This plate closes a quadcopter's centre frame from above, carries the electronics and cools the motor board. Measure from the craft's centre.

Under it stand eight arm plates, 1.5 mm thick, two per 45° diagonal. Their lines start 27 mm to either side of the diagonal and close in by 8°. Each has a tab 4.5 mm long, centred 38.5 mm along its line. M3 frame screws at (±37, ±8.7) and (±8.7, ±37) pull the plate down on them.

On top come the board stack (M3, 30.5 mm square), four deck posts (M3 at ±24, ±27) and a cable saddle (M3 at 0, 43). Two thermal pads, 6 × 23 mm, lie at x = ±14.5, long side along y, and bring up to 7 W. The propellers blow down on the arms, just outside the plate. Mass counts. We build 600 a year, for dry halls.

The plate has to conduct heat and pinch the arms, so it is aluminium: 7075-T6, 1.2 mm thick, laser-cut, tumbled and anodised. It weighs about 20 g.

The outline is an octagon with a tab on either side, 129 × 99 mm. Its slanted edges cross the diagonals 43.5 mm out, so each arm plate is covered past its tab. The side tabs add cooling surface, and the arm plates carry heat on into the draught.

Slots for the arm tabs are 4.7 × 1.7 mm, 0.2 mm larger than the tabs each way. A window of 21 × 60 mm lightens the middle. It ends 1 mm short of the thermal pads, so these lie fully on metal. All M3 holes are 3.4 mm. Rows of 2.5 mm holes near the slanted edges, and four slots in the side tabs, are left for ties and pupils' additions.

CAD program (build123d, mm):

```python
"""Top plate. It is also the motor board's heat sink."""

from build123d import *

SMALL_HOLE = 2.5
CUT_M3 = 3.4
PLATE = 1.5
TOP_T = 1.2
SLOT_PLAY = 0.2
SLOT_W = PLATE + SLOT_PLAY
ARMS = {"front right": 225, "rear right": 135, "rear left": 45, "front left": 315}
FRAME_SCREW = (37.0, 8.7)  # each runs right beside an arm plate, with its head over it, so that all of its pull pinches the arm's root
SIDE_TAB_X, SIDE_TAB_Y = 64.5, 10.5
TIE_SLOT, TIE_SLOT_AT = (12.0, 2.5), (56.0, 6.5)
TOP_END = 49.5
TOP_HALF = [(0, -TOP_END), (12, -TOP_END), (51, -SIDE_TAB_Y), (SIDE_TAB_X, -SIDE_TAB_Y), (SIDE_TAB_X, SIDE_TAB_Y), (51, SIDE_TAB_Y), (12, TOP_END), (0, TOP_END)]
TOP_WINDOW = (21.0, 60.0)
SPARE_ROW_U, SPARE_ROW_V, SPARE_NOSE = 39.0, (-14, -7, 8, 15), 45.0
SADDLE_Y = 43.0
ARM_V, ARM_TAPER = 27.0, 8.0
ROOT_TAB, ROOT_TAB_AT = 4.5, 38.5  # in the top plate
DECK_POST = (24.0, 27.0)
STACK_PITCH = 30.5


def both_sides(half):
    """A closed outline from its half at x >= 0, which starts and ends on the centre line."""
    return half[1:-1] + [(-x, y) for x, y in reversed(half[1:-1])]


def mirrored(x, y):
    return [(x, y), (-x, y)]


def corners(x, y):
    return [(x, y), (-x, y), (-x, -y), (x, -y)]


def rounded(points, radius, sharp=lambda v: False):
    """A polygon with rounded corners."""
    area = sum(a[0] * b[1] - b[0] * a[1] for a, b in zip(points, points[1:] + points[:1]))
    with BuildSketch() as shape:
        Polygon(*(points if area > 0 else points[::-1]), align=None)
        fillet([v for v in shape.vertices() if not sharp(v)], radius)
    return shape.sketch


def arm_line(side):
    """In an arm's frame: the middle plane of one of its two plates."""
    return Pos(0, side * ARM_V) * Rot(0, 0, -side * ARM_TAPER)


def each_arm(*places):
    return [Rot(0, 0, angle) * place for angle in ARMS.values() for place in places]


def along_arms(s):
    return each_arm(*[arm_line(side) * Pos(s, 0) for side in (1, -1)])


CARRIER_AT, FLOW_AT = corners(*FRAME_SCREW), mirrored(FRAME_SCREW[1], FRAME_SCREW[0])
HANGER_AT = CARRIER_AT + FLOW_AT
FRAME_NUT_AT = mirrored(FRAME_SCREW[1], -FRAME_SCREW[0])
STACK_AT = corners(STACK_PITCH / 2, STACK_PITCH / 2)

with BuildPart() as plate:
    with BuildSketch():
        add(rounded(both_sides(TOP_HALF), 2))
        RectangleRounded(*TOP_WINDOW, 5, mode=Mode.SUBTRACT)
        with Locations(*along_arms(ROOT_TAB_AT)):
            Rectangle(ROOT_TAB + SLOT_PLAY, SLOT_W, mode=Mode.SUBTRACT)
        with Locations(*corners(*TIE_SLOT_AT)):
            SlotOverall(*TIE_SLOT, mode=Mode.SUBTRACT)
        with Locations(*HANGER_AT, *FRAME_NUT_AT, *STACK_AT, *corners(*DECK_POST), (0, SADDLE_Y)):
            Circle(CUT_M3 / 2, mode=Mode.SUBTRACT)
        with Locations(*each_arm(*[Pos(SPARE_ROW_U, v) for v in SPARE_ROW_V]), (0, -SPARE_NOSE)):
            Circle(SMALL_HOLE / 2, mode=Mode.SUBTRACT)
    extrude(amount=TOP_T)

result = plate.part
```
